This part carries a soft rubber suction cup under a robot's holder, in a hall at 10 to 50 °C, and leads the air out of it; 50,000 are needed a year, each of 5 g at most. Above, it screws into a G1/8 port (ISO 228-1) with 8 mm of full thread and a 17 mm spot face, seals there on a flat ring, and is tightened by spanner to 3 N m; the port's hose has a 4 mm bore. Below, taking the face where the cup's top bears as datum, the cup has a mouth of 5.8 mm narrowing to a 4.6 mm bore, a catching shoulder 4 mm down, and then a 5.6 mm pocket that ends 6.9 mm down; the cup must seal, resist 5 N of axial pull, and still come off by hand.

The mass limit settles the metal: about 1.5 cm³ is 4.1 g in aluminium 6061-T6 but 13 g in brass. I turn it from 14 mm hexagon bar in one chucking, which gives the spanner flats for nothing. The corners, turned to 15.6 mm, clear the spot face.

The 7.5 mm spigot can't bottom in the port. An 8.4 mm relief lets the threading tool run out and leaves a flat shoulder for the ring. Tightening puts about 60 N/mm² there, which is low.

The 5.8 mm stem stretches the rubber bore by 26 per cent, so it seals without a clamp. A 6.5 mm head, 4 mm down, catches the shoulder by 0.35 mm a side; its hold at 5 N needs a test. Its nose radius of 1 mm leads it in, and the back edge is broken by 0.1 mm to spare the rubber. The 3.5 mm air bore leaves 1.15 mm of wall in the stem.

The part in FreeCAD (millimetres):

```python
"""Nipple. Aluminium nipple: pipe thread, sealing shoulder, hexagon, and the barbed stem that carries the cup."""

import FreeCAD as App
import Part
from FreeCAD import Vector
from math import cos, radians, sin, tan

THREAD_D = 9.728  # ISO 228-1 G1/8 A, for the holder's port
THREAD_LENGTH = 7.5
THREAD_CHAMFER = 0.75
RELIEF_D = 8.4
RELIEF_LENGTH = 1
RUN_OUT_ANGLE = 30
HEX_FLATS = 14  # for a 14 mm spanner, ISO 691
HEX_CORNERS = 15.6
HEX_HEIGHT = 6
HEX_FACE_D = 13.9
HEX_CHAMFER_ANGLE = 30
BORE_D = 3.5
BORE_MOUTH_D = 4
STEM_D = 5.8
STEM_LENGTH = 4
STEM_ROOT_RADIUS = 0.4
HEAD_D = 6.5
HEAD_LENGTH = 2.5
HEAD_NOSE_RADIUS = 1  # leads the head into the cup's neck
HEAD_EDGE = 0.1  # keeps the barb from cutting the rubber
NIPPLE_TOP = HEX_HEIGHT + THREAD_LENGTH
NIPPLE_TIP = -STEM_LENGTH - HEAD_LENGTH
HEX_CHAMFER = (HEX_CORNERS - HEX_FACE_D) / 2 * tan(radians(HEX_CHAMFER_ANGLE))
RUN_OUT = (THREAD_D - RELIEF_D) / 2 * tan(radians(RUN_OUT_ANGLE))
THREAD_END = HEX_HEIGHT + RELIEF_LENGTH + RUN_OUT


def point(r, z):
    """The profile point at radius r and height z."""
    return Vector(0, r, z)


def arc(r, z, radius, start):
    """The quarter arc about (r, z), counter-clockwise from the angle start."""
    return Part.Arc(*[point(r + radius * cos(radians(a)), z + radius * sin(radians(a)))
                      for a in (start, start + 45, start + 90)]).toShape()


# Collar, chamfered on both faces
collar = [point(HEX_FACE_D / 2, 0), point(HEX_CORNERS / 2, HEX_CHAMFER),
          point(HEX_CORNERS / 2, HEX_HEIGHT - HEX_CHAMFER), point(HEX_FACE_D / 2, HEX_HEIGHT)]

# Spanner flats, those of the hexagon bar, with a turned land at each corner
corner_radius = HEX_FLATS / 2 / cos(radians(30))
corners = [Vector(corner_radius * cos(radians(60 * i)), corner_radius * sin(radians(60 * i)), NIPPLE_TIP - 1)
           for i in range(6)]
bar = Part.Face(Part.makePolygon(corners + corners[:1])).extrude(Vector(0, 0, NIPPLE_TOP - NIPPLE_TIP + 2))

# Threaded spigot with its relief and lead chamfer
spigot = [point(RELIEF_D / 2, HEX_HEIGHT), point(RELIEF_D / 2, HEX_HEIGHT + RELIEF_LENGTH),
          point(THREAD_D / 2, THREAD_END), point(THREAD_D / 2, NIPPLE_TOP - THREAD_CHAMFER),
          point(THREAD_D / 2 - THREAD_CHAMFER, NIPPLE_TOP)]

# Stem and retaining head
nose = arc(HEAD_D / 2 - HEAD_NOSE_RADIUS, NIPPLE_TIP + HEAD_NOSE_RADIUS, HEAD_NOSE_RADIUS, -90)
stem = Part.makePolygon([point(HEAD_D / 2, NIPPLE_TIP + HEAD_NOSE_RADIUS),
                         point(HEAD_D / 2, -STEM_LENGTH - HEAD_EDGE),
                         point(HEAD_D / 2 - HEAD_EDGE, -STEM_LENGTH),
                         point(STEM_D / 2, -STEM_LENGTH),
                         point(STEM_D / 2, -STEM_ROOT_RADIUS)])
root = arc(STEM_D / 2 + STEM_ROOT_RADIUS, -STEM_ROOT_RADIUS, STEM_ROOT_RADIUS, 90)

# Air bore, countersunk at the threaded end
bore = [point(BORE_MOUTH_D / 2, NIPPLE_TOP), point(BORE_D / 2, NIPPLE_TOP - (BORE_MOUTH_D - BORE_D) / 2),
        point(BORE_D / 2, NIPPLE_TIP)]

# Turned profile, from the stem's root up and back down the bore to the nose
outline = Part.makePolygon([point(STEM_D / 2 + STEM_ROOT_RADIUS, 0)] + collar + spigot + bore
                           + [point(HEAD_D / 2 - HEAD_NOSE_RADIUS, NIPPLE_TIP)])
profile = Part.Face(Part.Wire(outline.Edges + [nose] + stem.Edges + [root]))
turned = profile.revolve(Vector(0, 0, 0), Vector(0, 0, 1), 360)

result = turned.common(bar)
Part.show(result)
```
